- Front panel of a small walking toy: its face, shoulders and chest, and the front wall of the motor's housing.
- Datum: centre line, at the height of the crank axis.
- Two side panels, 3 mm thick, stand behind it at x = ±11. Each has sprung tabs 8.8 high and 3 long at heights -2 and 18.
- Arm plates, 3 mm thick, lie outside x = ±26.5, with slots 8.6 high at height 33.5.
- A 3 mm top plate lies at height 69.5, with a slot 11.2 wide on the centre line.
- Two 18 mm stick-on eyes, 18.5 apart, at height 60.
- Crank discs of 11.5 radius turn outside x = ±16.4. Legs outside x = ±21.6 swing through the panel's plane below height 10.
- Load: up to 50 N down from a hand on the head.
- Indoors; 20,000 a year.

Everything this panel meets lies in one plane or plugs into it at right angles, so a flat outline in 3 mm plywood does the job. Laser cutting makes the outline, slots and fine slits in one run.

The face is 37 wide because the eyes span 18.5 + 18 = 36.5 mm. The chest is 32 wide. That leaves 3.5 mm of wood outside the side panels' slots and 0.4 mm to the crank discs. The shoulder band widens to 53, to meet the arms, and starts at height 23.5, above the legs' swing.

The neck, 22 wide, is the narrowest section: 50 / (22 x 3) = 0.8 MPa.

The slots are 8.6 long, 0.2 less than the tabs they take. At the shoulders and crown the panel has tabs of its own, 8.8 and 11.4 wide. Two 0.25 mm slits in each turn outward behind the root, so the flanks spring and grip.

The part in CadQuery (millimetres):

```python
"""Body plate."""

import cadquery as cq

PLY = 3  # slots are cut to the thickness of the batch
TAB, WIDE_TAB = 8.8, 11.4
GRIP = 0.2  # a slot is so much shorter than its tab
LEAD_IN, LEAD_IN_L = 0.25, 0.7  # a tab's tip tapers by 20 degrees, so that it doesn't lock on the slot's edge
PRONG, SLIT = 2.6, 0.25  # two slits make a tab's flanks springy
SLIT_DEPTH, SLIT_HOOK = 2.5, 2.1
FIT = 0.1  # play at a face that only locates
SHOULDER = 33.5  # middle of the shoulder band and its tabs, above the crank axis
TT_T = 18.8
TORSO_GAP = TT_T + 2 * FIT  # between the torso sides
TORSO_W, TORSO_LOW = 32, -11
TORSO_TABS = (-2, 18)
BAND_W, BAND_H = 53, 20
NECK_W, HEAD_W = 22, 37
CHIN, CHIN_R, CROWN = 48, 100, 69.5
CORNER_R = 2.5


def tab(width):
    """A tab that points to +y from the middle of its root."""
    flank, tip, taper = width / 2, width / 2 - LEAD_IN, PLY - LEAD_IN_L
    points = [(-flank, 0), (flank, 0), (flank, taper), (tip, PLY), (-tip, PLY), (-flank, taper)]
    return cq.Workplane("XY").polyline(points).close().extrude(PLY)


def slits(width, hook=SLIT_HOOK):
    """The two slits of such a tab, which run on into the plate and turn outward."""
    inner, low = width / 2 - PRONG - SLIT / 2, -(SLIT_DEPTH + SLIT / 2)
    outer = inner + hook + SLIT / 2
    points = [
        (inner, low),
        (outer, low),
        (outer, low + SLIT),
        (inner + SLIT, low + SLIT),
        (inner + SLIT, PLY),
        (inner, PLY),
    ]
    return cq.Workplane("XY").polyline(points).close().extrude(PLY).mirror("YZ", union=True)


def edge(x, y, way):
    """Where a tab stands, and the way it points: 0 up, 90 left, 180 down, -90 right."""
    return cq.Location((x, y, 0), (0, 0, 1), way)


def body_plate():
    """Face, neck, shoulder band and torso."""
    tabs = [(edge(side * BAND_W / 2, SHOULDER, -90 * side), TAB) for side in (-1, 1)]
    tabs.append((edge(0, CROWN, 0), WIDE_TAB))

    face = (
        cq.Workplane("XY")
        .moveTo(0, CHIN + CHIN_R)
        .circle(CHIN_R)
        .extrude(PLY)
        .intersect(cq.Workplane("XY").rect(HEAD_W, CROWN, centered=(True, False)).extrude(PLY))
        .edges("|Z")
        .edges("<Y")
        .fillet(CORNER_R)
    )
    shoulder = cq.Workplane("XY", origin=(0, SHOULDER, 0))
    band = shoulder.rect(BAND_W, BAND_H).extrude(PLY)
    neck = shoulder.rect(NECK_W, CROWN - SHOULDER, centered=(True, False)).extrude(PLY)
    torso = (
        cq.Workplane("XY", origin=(0, TORSO_LOW, 0))
        .rect(TORSO_W, SHOULDER - TORSO_LOW, centered=(True, False))
        .extrude(PLY)
        .edges("|Z")
        .edges("<Y")
        .fillet(CORNER_R)
    )
    body = face.union(neck).union(band).union(torso)

    for place, width in tabs:
        body = body.union(tab(width).val().moved(place))
        body = body.cut(slits(width).val().moved(place))

    slots = (
        cq.Workplane("XY")
        .pushPoints([(side * (TORSO_GAP + PLY) / 2, height) for side in (-1, 1) for height in TORSO_TABS])
        .rect(PLY, TAB - GRIP)
        .extrude(PLY)
    )
    return body.cut(slots)


result = body_plate()
```
